- The face that a robot's tools bolt to; it joins them to the last reducer.
- Datum: the tool face, on the flange axis.
- Tool side to ISO 9409-1-31.5-4-M5: Ø40 h8 outside, Ø20 H7 bore, four M5 on Ø31.5 at 45° to the Ø5 pin hole on the same circle.
- Reducer side: its output face lies 10 mm behind the datum, with a Ø20 pilot 6 mm long. Six M3 threads on Ø31.5 at 75, 105, 165, 195, 255 and 285° from the pin hole.
- A 40 mm lip seal runs on the outside.
- No screw may stand above the tool face.
- 7 kg payload centred 50 mm ahead; 23 N m peak torque.
- Washdown; 200 a year.

Standard and reducer fix both faces, which leaves material, thickness of metal under the screws, and surface. C45 steel gives durable M5 threads for repeated tool changes and a track for the seal. A nickel coat resists washdown. The disc is turned from bar, and all its holes are made in one set-up, so the two patterns agree.

The M3 heads sit in Ø6 pockets 4 mm deep. They lie 1 mm below the tool face and keep 6 mm of steel beneath. Set to 1.3 N m they clamp with 2.2 kN each: 6 × 2200 × 0.15 × 0.0158 = 31 N m of grip, against the 23 N m peak.

The pockets leave 2.6 mm to the nearest M5 hole. Outside them only 1.25 mm remains, and outside the pin and M5 holes 1.75 mm, which the standard's sizes dictate. A 3 mm notch in the rim marks the axis's zero.

The part in build123d (millimetres):

```python
"""Tool flange. Its tool face is at z = 0, and the reducer above it."""

import math
from build123d import *

CLEAR = {3: 3.4, 4: 4.5, 5: 5.5}
LEAD_IN = 0.5
TOOL_PCD, TOOL_D, TOOL_BORE, TOOL_DOWEL, TOOL_T = 31.5, 40, 20, 5, 10
TOOL_SCREWS = (75, 105, 165, 195, 255, 285)  # angles of the screws into the reducer
TOOL_SINK_D, TOOL_SINK = 6, 4
NOTCH_W = 3
NOTCH_RUN = 8
FLANGE_NOTCH = (18.5, 2)
DOWN = Rot(180, 0, 0)
ON = (Align.CENTER, Align.CENTER, Align.MIN)


def circle_of(pcd, count, start=0):
    """Points evenly spaced on a pitch circle."""
    return [at_angle(pcd, start + 360 * k / count) for k in range(count)]


def at_angle(pcd, angle):
    return (pcd / 2 * math.cos(math.radians(angle)), pcd / 2 * math.sin(math.radians(angle)))


def turned(*points):
    """A solid of revolution about z, from (radius, z) points."""
    with BuildPart() as body:
        with BuildSketch(Plane.XZ):
            Polygon(*points, align=None)
        revolve(axis=Axis.Z)
    return body.part


def notch(root, length):
    """The room of a home notch below z = 0, open toward +x."""
    with BuildPart() as room:
        with BuildSketch():
            with Locations((root + NOTCH_RUN / 2, 0)):
                SlotOverall(NOTCH_RUN, NOTCH_W)
        extrude(amount=-length)
    return room.part


sink = turned((0, 0), (TOOL_SINK_D / 2, 0), (TOOL_SINK_D / 2, TOOL_SINK), (CLEAR[3] / 2, TOOL_SINK), (CLEAR[3] / 2, TOOL_T), (0, TOOL_T))
with BuildPart() as flange:
    Cylinder(TOOL_D / 2, TOOL_T, align=ON)
    Cylinder(TOOL_BORE / 2, TOOL_T, align=ON, mode=Mode.SUBTRACT)
    chamfer(flange.edges().filter_by(GeomType.CIRCLE), LEAD_IN)
    with Locations(*circle_of(TOOL_PCD, 4, 45), at_angle(TOOL_PCD, 0)):
        Cylinder(TOOL_DOWEL / 2, TOOL_T, align=ON, mode=Mode.SUBTRACT)
    with Locations(*(at_angle(TOOL_PCD, a) for a in TOOL_SCREWS)):
        add(sink, mode=Mode.SUBTRACT)
    with Locations(DOWN * Rot(0, 0, -90)):
        add(notch(*FLANGE_NOTCH), mode=Mode.SUBTRACT)

result = flange.part
```
